This plate is the lower deck of a six-rotor drone and spreads battery current to its six drives; 10,000 are needed a year. From its centre, arms lie at 30° and every 60° on, each held by two M2.5 screws at 106 mm radius, 23 mm apart, with two solder pads 16 mm apart at 82 mm radius; the battery lead is soldered at 60 mm radius at 180°, a 22 x 38 mm tape holds the controller at the centre, and a thin lead passes down at (36, 8). Four legs seat underneath at (±30, ±46), each with a 4 mm peg there and two M2.5 screws, at (39.9, 39.6) and (20.1, 52.4) in the first quadrant and mirrored in the others, and a hard landing puts 3.3 N m into each of two legs' seats. The leg screws come from above, through a nylon clamp 13.5 mm wide that lies on the plate and bridges the leg's slot; its tongue, 8.2 mm wide, fills the slot from end to end and takes the peg.

The plate has to be structure and conductor carrier at once, so I use 1.6 mm FR4, made and routed as a circuit board. Six lobes reach out to 111 mm, just past the arm screws; between them the flats stay at 78 mm to save mass.

The leg screws all lie at about 56 mm radius. Curved slots 8.5 mm wide on that radius pass both screws and the peg. An inner row at 37 mm, 6 mm wide, lets the thin lead through at 0°. It starts at 34 mm radius, clear of the tape's corners at 22 mm. The sector at 180° has no slots, which leaves solid board for the battery pads.

Webs of 13 mm remain between the ends of the outer slots. If a 40 mm strip takes a leg's 3.3 N m, it sees about 190 MPa, roughly half of what the laminate bears. A drop test must confirm it.

CAD program (CadQuery, mm):

```python
"""Bottom plate. It is also the power board. All its pads lie on the upper face; the underside is wholly masked."""

import math
import cadquery as cq

ARM_ANGLES = (330, 150, 90, 270, 30, 210)  # rotors 1 to 6
PLATE_T = 1.6
LOBE_R, LOBE_HALF, FLAT_R, LOBE_BLEND = 111, 16, 78, 18
BOTTOM_LOBE_ROOT = 22
ROOT_R = 106
POST_HOLES = [(0, -11.5), (0, 11.5)]  # from the root's screw line
FRAME_HOLE_D = 2.7
OUTER_SLOT_R, OUTER_SLOT_W, INNER_SLOT_R, INNER_SLOT_W, SLOT_SWEEP = 56, 8.5, 37, 6, 38
SLOT_ANGLES = (240, 300, 0, 60, 120)


def turned(x, y, angle):
    """The point (x, y), turned about the plate's centre."""
    a = math.radians(angle)
    return (x * math.cos(a) - y * math.sin(a), x * math.sin(a) + y * math.cos(a))


def curved_slot(radius, width, middle, sweep):
    inner, outer = radius - width / 2, radius + width / 2
    start, end = middle - sweep / 2, middle + sweep / 2
    return (
        cq.Workplane("XY")
        .moveTo(*turned(outer, 0, start))
        .threePointArc(turned(outer, 0, middle), turned(outer, 0, end))
        .tangentArcPoint(turned(inner, 0, end), relative=False)
        .threePointArc(turned(inner, 0, middle), turned(inner, 0, start))
        .tangentArcPoint(turned(outer, 0, start), relative=False)
        .close()
        .extrude(PLATE_T)
    )


def plate(lobe_root):
    """Six lobes, blended into the flats between them."""
    inner = (FLAT_R - lobe_root / 2) / math.cos(math.radians(30))
    lobe = [(inner, -lobe_root), (LOBE_R, -LOBE_HALF), (LOBE_R, LOBE_HALF), (inner, lobe_root)]
    middle_r = (inner + LOBE_R) / 2  # parts the lobes' roots from their tips
    return (
        cq.Workplane("XY")
        .polyline([turned(x, y, angle) for angle in sorted(ARM_ANGLES) for x, y in lobe])
        .close()
        .extrude(PLATE_T)
        .edges("|Z")
        .filter(lambda e: e.Center().Length < middle_r)
        .fillet(LOBE_BLEND)
        .edges("|Z")
        .filter(lambda e: e.Center().Length > LOBE_R)
        .fillet(1)
    )


def frame_holes(holes):
    return [turned(ROOT_R + x, y, angle) for angle in ARM_ANGLES for x, y in holes]


part = plate(BOTTOM_LOBE_ROOT)
for angle in SLOT_ANGLES:
    part = part.cut(curved_slot(OUTER_SLOT_R, OUTER_SLOT_W, angle, SLOT_SWEEP))
    part = part.cut(curved_slot(INNER_SLOT_R, INNER_SLOT_W, angle, SLOT_SWEEP))
part = part.cut(cq.Workplane("XY").pushPoints(frame_holes(POST_HOLES)).circle(FRAME_HOLE_D / 2).extrude(PLATE_T))

result = part
```
